On a camshaft in a food machine's closed base, two pairs of cams are stacked on a hexagon. This part keeps the pairs apart.

- The shaft is a hexagon 17 mm across flats, 19.6 mm over its corners.
- The facing sides of the two neighbouring cams must stand 19 mm apart.
- Rollers pass 27 mm from the shaft's axis.
- The hexagon drives the cams, so this part carries no torque, only light end pressure.
- The shaft turns at 25 rpm. The space is dry and is opened only for service.
- One a machine, 200 a year.

With no torque to carry, the spacer does not need a hexagonal hole. A round bore of 19.8 mm slides over the hexagon's corners with about 0.2 mm of play and still centres the ring well enough.

That makes it a plain turned ring, 19 mm long. An outside diameter of 25 mm leaves a 2.6 mm wall, enough end face for the cams to sit square, and keeps it far inside the rollers' path. Aluminium 6061 is strong enough for the light end pressure and quick to turn. Small chamfers at the bore help it over the hexagon, and chamfers outside remove the sharp edge.

The part in build123d (millimetres):

```python
"""Middle spacer."""

from build123d import *

LEAD_IN = 0.4
PLATE_T = 10
BULKHEAD_Y = 286
CAM_PLATE_Y = 374
BULKHEAD_BACK = BULKHEAD_Y + PLATE_T
CAM_T = 7
CAM_GAP = 10
CAM_WASHER = 5.5
SHUTTER_CAM_Y = (BULKHEAD_BACK + CAM_WASHER, BULKHEAD_BACK + CAM_WASHER + CAM_T + CAM_GAP)
MOULD_CAM_Y = (CAM_PLATE_Y - CAM_WASHER - 2 * CAM_T - CAM_GAP, CAM_PLATE_Y - CAM_WASHER - CAM_T)


def outline(points, corner=0):
    """A polygon with rounded corners."""
    with BuildSketch() as sketch:
        Polygon(*points, align=None)
        if corner:
            fillet(sketch.vertices(), corner)
    return sketch.sketch if sketch.faces()[0].normal_at().Z > 0 else Sketch([-sketch.faces()[0]])


def stepped(steps, edge=LEAD_IN):
    """The (r, z) outline of steps (diameter, length) along z from 0, with every outer corner chamfered."""
    points, z = [], 0
    for k, (d, length) in enumerate(steps):
        r, c = d / 2, min(edge, length / 3)
        before, after = (steps[j][0] / 2 if 0 <= j < len(steps) else 0 for j in (k - 1, k + 1))
        points += [(r - c, z), (r, z + c)] if before < r - c else [(r, z)]
        z += length
        points += [(r, z - c), (r - c, z)] if after < r - c else [(r, z)]
    return points


def turned(steps, bore=0, edge=LEAD_IN):
    """A turned body along z from 0; a bore goes right through, with a lead-in at each end."""
    outer, r = stepped(steps, edge), bore / 2
    top, c = outer[-1][1], min(LEAD_IN, (min(steps[0][0], steps[-1][0]) - bore) / 6)
    inner = [(r + c, top), (r, top - c), (r, c), (r + c, 0)] if bore else [(0, top), (0, 0)]
    revolve(Plane.XZ * outline(outer + inner), Axis.Z)


length = MOULD_CAM_Y[0] - SHUTTER_CAM_Y[1] - CAM_T

with BuildPart() as part:
    turned([(25, length)], 19.8)

result = part.part
```
